This link joins the shoulder (J2) and elbow (J3) of a picking robot, and swings about the shoulder's axis. Datum: the J2 axis and the J2 reducer's seating face; "out" is away from the turret.

- J2 reducer: body Ø160, flange Ø189, 16 M8 on Ø174.
- J3 reducer: parallel axis 640 up, face 14 out; body Ø113, flange Ø133, 16 M5 on Ø123.
- J2 stop pin: Ø24, 40 deep, on radius 122, 19.5° back from plumb, mouth 32 out.
- Elbow's stop pin: on radius 88 round J3, ending 17 out; block it between 218° and 287°, counted from forward through up.
- Cable cover: four M5, 82 × 170, centred 68 back and 335 up, 32 out.
- Under the cover, also 32 out: two M5 for cable clamps, 56 back, at 250 and 420 up; M4 earth stud, 48 back and 292 up.
- Grease outlets: an M8 port into each reducer's seat, from the back at the height of its axis, 13 out at J2 and 28 out at J3.
- Two conduit plates: M6 pairs 62 apart, 109 out, at 182 and 502 up, 108 and 95 back; the lower pair leans 8° back, the upper 10° forward.
- Peak torque: 1,930 N·m at J2, 612 at J3; stop pins 40 kN.
- Indoors; 1,500 a year.

Every kilogram here is swung by the shoulder, so the arm is a hollow box in A356, sand-cast over a core with 7 mm walls. In mid-length it is about 135 mm wide in the swing plane and 93 deep. Taken as a plain box, it sees 40,000 × 122 ÷ 110,000 = 44 MPa when the shoulder's stop pin bends, which the alloy bears.

The core is held through three Ø54 openings in the inner face and one behind the elbow joint. The three lie near the middle of the width, where swinging bends the wall least.

Both reducers are screwed in from the turret's side, into blind threads, so the hub's outside is a smooth dome. The two bored seats face the same way, and one set-up can hold their 640 mm distance. An arc of wall below the elbow joint catches the elbow's stop pin.  Pads for cover, conduit plates and stop pin are cast on and milled.

CAD program (build123d, mm):

```python
"""Lower arm. The J2 axis is the y axis; x points forward and z up. Out is -y, and the J2 reducer's seating face lies at y = -94."""

import math
from collections import namedtuple
from functools import cache
from build123d import *

ARM_LENGTH = 640
DRAFT = 1.5
LEAD_IN, SEAL_LEAD_IN = (0.4, 45), (1.2, 30)  # depth and angle; the second opens wider than an O-ring in its groove
X, Y, Z = Vector(1, 0, 0), Vector(0, 1, 0), Vector(0, 0, 1)
POST_Z = 70
BASE_EARTH = (-72, -30)
STOP_D = 24
STOP_SOCKET = 40
STOP_LEVER = 20
STOP_BOSS = 46
J2_STOP_R = 122
J2_SEAT_Y = -34
TURRET_PAD_Y = -28
TURRET_EARTH = (-66, 464)
ARM_ROWS = [(0, -85, 85, -125, -212, -28, 24, 8, 46), (50, -99, 68, -126, -218, -46, 4, 14, 38), (100, -116, 35, -128, -221, -58, -24, 24, 24),
            (150, -129, 14, -128, -222, -68, -42, 30, 17), (210, -138, 2, -128, -222, -77, -54, 32, 15), (280, -141, -4, -128, -222, -82, -59, 32, 15),
            (350, -138, -3, -128, -221, -81, -55, 32, 15), (425, -130, 3, -128, -217, -76, -40, 30, 15), (500, -116, 18, -128, -209, -66, -15, 26, 16),
            (555, -103, 40, -122, -202, -53, 10, 20, 22), (600, -88, 61, -115, -196, -40, 24, 13, 32), (640, -73, 72, -113, -189, -28, 26, 7, 40)]
ARM_PARTING, ARM_WALL = -143, 7
HUB_R, HUB_Y, HUB_BACK, HEAD_R, HEAD_Y = 102, -94, -116, 67, -108
CASE_SEAT = 17
CAP_D, CAP_Y = 54, -193
ARM_HOLES, ARM_PAD_Y = [(-56, 170), (-66, 336), (-46, 502)], -126
ARM_CLAMPS, ARM_CLAMP_Y, CLAMP_PITCH = [(-108, 182, -8), (-95, 502, 10)], -203, 62  # x, z, lean
ARM_EARS = [(-117, 100, -16), (-117, 502, 12)]  # x, z, lean of the flats left where two clamping ears are milled off
DUCT_X, DUCT_Z = -68, (250, 420)
ARM_EARTH, ARM_REST = (DUCT_X + 20, 292), (-24, 218)
DUCT_SCREWS = [(DUCT_X + side * 41, z) for side in (-1, 1) for z in DUCT_Z]
J2_BUFFER_ANGLE = -19.5
J3_SEAT_Y = -60
STANDOFF_Z = 68
ELBOW_EARTH = (84, -38)
J3_BUFFER_Y = -80
J3_STOPS = (218, 287)
J3_STOP_Y = J3_BUFFER_Y - STOP_LEVER
PITCH = {2.5: 0.45, 3: 0.5, 4: 0.7, 5: 0.8, 6: 1, 8: 1.25, 10: 1.5, 12: 1.75, 16: 2}
Motor = namedtuple("Motor", "name square flange stator length pilot pcd screw shaft reach key cap plug torque peak grams")
LARGE = Motor("2 kW", 100, 12, 118, 155, 95, 115, 8, 19, 28, 6, 76, 19, 6.4, 19, (3900, 1500, 1200))
LONG = LARGE._replace(name="2.5 kW", stator=141, length=178, torque=8, peak=24, grams=(4700, 1800, 1200))
MEDIUM = Motor("1 kW", 90, 10, 95, 127, 80, 100, 6, 14, 28, 5, 76, 19, 3.2, 9.5, (2400, 900, 700))
Reducer = namedtuple("Reducer", "flange thick body long output face case_pcd case_screw out_pcd out_count out_screw dowel_pcd hub seat ratio motor")
J2_REDUCER = Reducer(189, 15, 160, 50, 140, J2_SEAT_Y - HUB_Y, 174, 8, 76, 12, 10, 110, 32, 85, 101, LONG)  # RV-80N size
J3_REDUCER = Reducer(133, 12, 113, 38, 94, J3_SEAT_Y - HEAD_Y, 123, 5, 64, 9, 8, 76, 26, 73, 323 / 3, MEDIUM)  # RV-25N size
FOREARM_POST_Y = 32
FOREARM_EARTH = (610, 0)


def tan(degrees):
    return math.tan(math.radians(degrees))


def polar(r, degrees, centre=(0, 0)):
    return centre[0] + r * math.cos(math.radians(degrees)), centre[1] + r * math.sin(math.radians(degrees))


def circle_of(count, d, first=0, centre=(0, 0)):
    return [polar(d / 2, first + 360 * k / count, centre) for k in range(count)]


def level(z, x=0, y=0, way=1):
    """A level plane that looks up (or down, with y reversed)."""
    return Plane((x, y, z), X, Z * way)


def side(y, x=0, z=0, way=-1):
    """A plane with x and z as its axes that looks to -y (or to +y, with z reversed)."""
    return Plane((x, y, z), X, Y * way)


def across(x, y=0, z=0, way=1):
    """A plane with y and z as its axes that looks to +x (or to -x, with z reversed)."""
    return Plane((x, y, z), Y, X * way)


def flipped(points):
    """The same places, seen from the other side of their plane."""
    return [(p[0], -p[1], *p[2:]) for p in points]


def outline(points):
    """A face through corners (x, y) or (x, y, radius)."""
    edges, ends = [], []
    if sum(p[0] * q[1] - q[0] * p[1] for p, q in zip(points, [*points[1:], points[0]])) < 0:
        points = points[::-1]
    for k, p in enumerate(points):
        here = Vector(p[:2])
        a, b = ((Vector(points[j % len(points)][:2]) - here).normalized() for j in (k - 1, k + 1))
        r, half = p[2] if len(p) > 2 else 0, math.radians(a.get_angle(b)) / 2
        ends.append((here + a * (r / math.tan(half)), here + b * (r / math.tan(half))))
        if r:
            edges.append(Edge.make_three_point_arc(ends[-1][0], here + (a + b).normalized() * (r / math.sin(half) - r), ends[-1][1]))
    edges += [Edge.make_line(p[1], q[0]) for p, q in zip(ends, ends[1:] + ends[:1]) if (p[1] - q[0]).length > 1e-6]
    return Face(Wire(edges))


def oblong(x0, x1, y0, y1, r=0):
    return [(x0, y0, r), (x1, y0, r), (x1, y1, r), (x0, y1, r)]


def prism(points, high, plane=Plane.XY, draft=0, edge=0):
    """An outline drawn out along the plane's normal, with draft and a rounded far edge."""
    face = outline(points)
    solid = Solid.extrude_taper(face, Z * high, draft) if draft else Solid.extrude(face, Z * high)
    if edge:
        solid = solid.fillet(edge, solid.edges().group_by(Axis.Z)[-1])
    return solid.moved(plane.location)


def turned(profile, plane=Plane.XY):
    """A profile of (radius, z) corners, revolved about the plane's normal."""
    return Solid.revolve(outline(profile).moved(Plane.XZ.location), 360, Axis.Z).moved(plane.location)


def rod(d, z0, z1, plane=Plane.XY, at=(0, 0)):
    return Solid.make_cylinder(d / 2, z1 - z0, Plane((*at, z0))).moved(plane.location)


def boss(d, deep, plane, at=(0, 0), draft=3):
    """A cast boss whose top, d across, lies in the plane."""
    return Solid.make_cone(d / 2 + deep * tan(draft), d / 2, deep, Plane((*at, -deep))).moved(plane.location)


def block(x0, x1, y0, y1, z0, z1):
    return Solid.make_box(x1 - x0, y1 - y0, z1 - z0, Plane((x0, y0, z0)))


def evened(rows, count):
    """Rows at even steps, on curves that pass through the given ones without overshoot."""
    steps = [math.hypot(b[0] - a[0], max(abs(v - u) for u, v in zip(a[1:], b[1:]))) for a, b in zip(rows, rows[1:])]
    rates = [[(v - u) / h for u, v in zip(a, b)] for a, b, h in zip(rows, rows[1:], steps)]
    slopes = [rates[0], *([2 * p * q / (p + q) if p * q > 0 else 0 for p, q in zip(a, b)] for a, b in zip(rates, rates[1:])), rates[-1]]
    out = []
    for i in range(count):
        s, k = i * sum(steps) / (count - 1), 0
        while k < len(steps) - 1 and s > steps[k]:
            s, k = s - steps[k], k + 1
        t, h = s / steps[k], steps[k]
        out.append([(1 + 2 * t) * (1 - t) ** 2 * a + t * (1 - t) ** 2 * h * p + t * t * (3 - 2 * t) * b + t * t * (t - 1) * h * q
                    for a, b, p, q in zip(rows[k], rows[k + 1], slopes[k], slopes[k + 1])])
    return out


def flowing(sections, place, count):
    """A smooth solid through sections (station, corners). A corner (u, v, reach) is rounded that far along both its sides."""
    wires = []
    for station, *flat in evened([[s, *(v for corner in corners for v in corner)] for s, corners in sections], count):
        points, reach = [Vector(place(station, u, v)) for u, v in zip(flat[::3], flat[1::3])], flat[2::3]

        def towards(k, j):
            k, j = k % len(points), j % len(points)
            way = points[j] - points[k]
            return points[k] + way * (reach[k] / ((reach[k] + reach[j]) ** 16 + (0.97 * way.length) ** 16) ** (1 / 16) * 0.97)

        edges = []
        for k, p in enumerate(points):
            a, b = towards(k, k - 1), towards(k, k + 1)
            edges += [Edge.make_bezier(a, a + (p - a) * 0.55, b + (p - b) * 0.55, b)] if reach[k] else []
            edges.append(Edge.make_line(b, towards(k + 1, k)))
        wires.append(Wire(edges))
    return Solid.make_loft(wires)


Bore = namedtuple("Bore", "name plane d deep cored fit", defaults=(0, LEAD_IN))  # fit: the lead-in of a seat, or False
Spigot = namedtuple("Spigot", "name plane d deep rough")
Pocket = namedtuple("Pocket", "name plane points deep")
Holes = namedtuple("Holes", "name plane points d deep kind through", defaults=("drill", False))  # kind: drill, seat, ream or tap


def shifted(plane, at):
    return Plane(plane.from_local_coords((*at, 0)), plane.x_dir, plane.z_dir)


def tapped(name, plane, points, d, deep, through=False):
    return Holes(name, plane, points, d, deep, "tap", through)


def drilled(name, plane, points, d, deep):
    return Holes(name, plane, points, d, deep, "drill", True)


def cutters(f):
    if isinstance(f, Bore):
        if not f.fit:
            return [rod(f.d, -f.deep, 0, f.plane)]
        r, (c, angle) = f.d / 2, f.fit
        return [turned([(0, -f.deep), (r, -f.deep), (r, -c), (r + c * tan(angle), 0), (0, 0)], f.plane)]
    if isinstance(f, Spigot):
        r, c = f.d / 2, LEAD_IN[0]
        return [turned([(r, -f.deep), (f.rough / 2, -f.deep), (f.rough / 2, 0), (r - c, 0), (r, -c)], f.plane)]
    if isinstance(f, Pocket):
        return [prism(f.points, f.deep, f.plane.offset(-f.deep))]
    profile = [(0, 0), (0, -f.deep), (f.d / 2, -f.deep), (f.d / 2, 0)]
    if f.kind == "tap" and not f.through:
        r, z = (f.d - PITCH[f.d]) / 2, -f.deep - 3 * PITCH[f.d]
        profile[1:2] = [(0, z), (r, z), (r, -f.deep)]
    return [turned(profile, shifted(f.plane, at)) for at in f.points]


def machine(features):
    add(Compound([solid for f in features for solid in cutters(f)]), mode=Mode.SUBTRACT)


def arm_section(row, wall=0, size=1, draft=DRAFT + 0.5):
    _, back, front, inner, crest, crest_back, crest_front, ledge, soft = row
    back, front, inner, crest = back + wall, front - wall, inner - wall, crest + wall
    lean, fall = tan(draft), (soft - 15) / 4
    corners = [(back, ARM_PARTING, 0), (back + 45 * lean + fall / 3, crest + ledge + 3 + fall, soft), (crest_back - 20 + wall / 2, crest + ledge, 5), (crest_back + wall / 2, crest, soft / 4),
               (crest_front, crest, soft / 4), (front - 55 * lean - fall / 3, crest + 20, soft + 4), (front, ARM_PARTING, 0), (front - 16 * lean, inner, 9), (back + 16 * lean, inner, 9)]
    middle = (back + front) / 2
    return [(middle + (x - middle) * size, ARM_PARTING + (y - ARM_PARTING) * size ** 0.8, reach * size) for x, y, reach in corners]


@cache
def arm_body(wall=0):
    """The bowed arm with a dome at each end; with a wall, the room inside it."""
    def dome(row, way):
        r = row[2] - wall
        return [(row[0] + way * r * math.sqrt(1 - f * f), arm_section(row, wall, f, DRAFT + 1 / f)) for f in (0.12, 0.25, 0.4, 0.55, 0.7, 0.82, 0.92, 0.98)]

    sections = [*dome(ARM_ROWS[0], -1), *((row[0], arm_section(row, wall)) for row in ARM_ROWS), *dome(ARM_ROWS[-1], 1)[::-1]]
    return flowing(sections, lambda z, x, y: (x, y, z), 56)


def clamp_plane(x, z, lean):
    return Plane((x, ARM_CLAMP_Y, z), Vector(math.cos(math.radians(lean)), 0, -math.sin(math.radians(lean))), -Y)


J2_BUFFER = polar(J2_STOP_R, 90 - J2_BUFFER_ANGLE)
CLAMP_SCREWS = [(0, -CLAMP_PITCH / 2), (0, CLAMP_PITCH / 2)]
EAR_CUTS = [Pocket(f"ear {k}", clamp_plane(*ear).offset(ARM_CLAMP_Y - ARM_PARTING + 0.5), oblong(-24, 0, -20, 20, 10.5), 10) for k, ear in enumerate(ARM_EARS, 1)]


@cache
def arm_skin(stock=0):
    with BuildPart() as part:
        add(arm_body())
        add(turned([(0, -HUB_Y - stock), (HUB_R - 0.4, -HUB_Y - stock), (HUB_R + 0.3, -HUB_BACK, 3), (84, 130), (70, -ARM_PARTING - 1), (0, -ARM_PARTING - 1)], side(0)))
        add(boss(2 * HEAD_R, HEAD_Y - ARM_PARTING + stock - 1, side(HEAD_Y + stock, 0, ARM_LENGTH, 1), draft=DRAFT))
        add(boss(CAP_D + 12, 18 + stock, side(CAP_Y - stock, 0, ARM_LENGTH), draft=12))
        for clamp in ARM_CLAMPS:
            add([boss(17 - 2 * stock * tan(6), 32 + stock, clamp_plane(*clamp).offset(stock), at, 6) for at in CLAMP_SCREWS])
        pads = side(ARM_PAD_Y + stock, way=1)
        add([boss(CAP_D + 12, 7 + stock, pads, at, 8) for at in flipped(ARM_HOLES)])
        add(boss(16, 7 + stock, pads, *flipped([ARM_EARTH]), 8))
        add([prism(oblong(DUCT_X - 49, DUCT_X + 49, -z - 9, -z + 9, 8), 7 + stock, side(ARM_PAD_Y - 7, way=1), draft=3) for z in DUCT_Z])
        add(boss(STOP_BOSS, 7, side(ARM_PAD_Y, *J2_BUFFER, 1), draft=8))
        # J3 stop: an arc of wall below the head
        first, middle, last = J3_STOPS[0], sum(J3_STOPS) / 2, J3_STOPS[1]
        arc = [(*polar(r, a, (0, ARM_LENGTH)), c) for r, a, c in ((78, first, 4), (99, first, 4), (120, middle, 90), (99, last, 4), (78, last, 4), (95, middle, 66))]
        add(prism(flipped(arc), J3_STOP_Y + 132, side(-132, way=1), draft=2))
        add([prism(oblong(-17, 14, -8, 8, 7.5), 9, Plane(f.plane.origin, f.plane.x_dir, Y), draft=2) for f in EAR_CUTS])
        if not stock:
            machine(EAR_CUTS)
        add(boss(18, J3_STOP_Y + 132, side(J3_STOP_Y, *ARM_REST, 1)))  # rest for machining
        add(prism(oblong(60, 98, -11, 11, 5), 29, Plane((0, ARM_PARTING + 1, 0), Vector(0.6, 0, 0.8), Y), draft=3))  # zero mark lug
    return part.part


def grease_port(plane, deep):
    """Each reducer has its inlet on the motor's side and its outlet on the other, so that fresh grease passes through it."""
    return [tapped("grease port", plane, [(0, 0)], 8, 11), drilled("grease way", plane, [(0, 0)], 6, deep)]


EARTHS = {"base": level(POST_Z, *BASE_EARTH, -1), "turret": side(TURRET_PAD_Y, *TURRET_EARTH, 1), "lower arm": side(ARM_PAD_Y, *ARM_EARTH, 1),
          "elbow": level(STANDOFF_Z, *ELBOW_EARTH), "forearm": side(FOREARM_POST_Y, *FOREARM_EARTH)}


def earth_tap(link):
    """Each link is bonded by a stud on a bare, machined seat."""
    return tapped("earth stud", EARTHS[link], [(0, 0)], 4, 8)


def case_screws(reducer):
    return circle_of(16, reducer.case_pcd, 11.25)


@cache
def arm_room():
    with BuildPart() as room:
        add(arm_body(ARM_WALL))
        floors = [rod(2 * HEAD_R + 12, 0, 134, side(0, 0, ARM_LENGTH)), rod(STOP_BOSS, 0, 240, side(0), J2_BUFFER)]
        pads = [rod(16, 0, 141, side(0), ARM_EARTH), *(block(DUCT_X - 47, DUCT_X + 47, -141, 0, z - 8, z + 8) for z in DUCT_Z)]
        add(Compound(floors + pads), mode=Mode.SUBTRACT)
    return room.part


DUCT_CLAMPS = [(DUCT_X + 12, z) for z in DUCT_Z]
ARM_CUTS = [
    Bore("J2 reducer seat", side(HUB_Y, way=1), J2_REDUCER.body, CASE_SEAT, 0, SEAL_LEAD_IN),
    Bore("J3 reducer seat", side(HEAD_Y, 0, ARM_LENGTH, 1), J3_REDUCER.body, CASE_SEAT, J3_REDUCER.body - 8, SEAL_LEAD_IN),
    tapped("J2 reducer screws", side(HUB_Y, way=1), case_screws(J2_REDUCER), J2_REDUCER.case_screw, 17),
    tapped("J3 reducer screws", side(HEAD_Y, 0, ARM_LENGTH, 1), case_screws(J3_REDUCER), 5, 15),
    *(Bore("core hole's rim", side(ARM_PAD_Y + 2, x, z, 1), CAP_D + 18, 2, CAP_D - 8, False) for x, z in ARM_HOLES),
    *(Bore("core hole", side(ARM_PAD_Y, x, z, 1), CAP_D, 13, CAP_D - 6) for x, z in ARM_HOLES),
    tapped("cable cover screws", side(ARM_PAD_Y, way=1), flipped(DUCT_SCREWS + DUCT_CLAMPS), 5, 10),
    Bore("J2 stop pin", side(ARM_PAD_Y, *J2_BUFFER, 1), STOP_D, STOP_SOCKET),
    earth_tap("lower arm"),
    Bore("cap's rim", side(CAP_Y - 4, 0, ARM_LENGTH), CAP_D + 16, 4, CAP_D - 8, False),
    Bore("cap seat", side(CAP_Y, 0, ARM_LENGTH), CAP_D, 22, CAP_D - 6),
    tapped("tooling hole", side(HEAD_Y - CASE_SEAT, 0, ARM_LENGTH, 1), [(0, 0)], 8, 9, True),
    *(tapped("conduit plate screws", clamp_plane(*clamp), CLAMP_SCREWS, 6, 12) for clamp in ARM_CLAMPS),
]
J2_OUTLET = across(-HUB_R - 0.5, HUB_Y - 13, 0, -1)
J3_OUTLET = across(-73.5, HEAD_Y - 14, ARM_LENGTH, -1)
ARM_PORTS = [*grease_port(J2_OUTLET, 24), *grease_port(J3_OUTLET, 19)]

with BuildPart() as part:
    add(arm_skin())
    add(arm_room(), mode=Mode.SUBTRACT)
    machine(ARM_CUTS + ARM_PORTS)

result = part.part
```
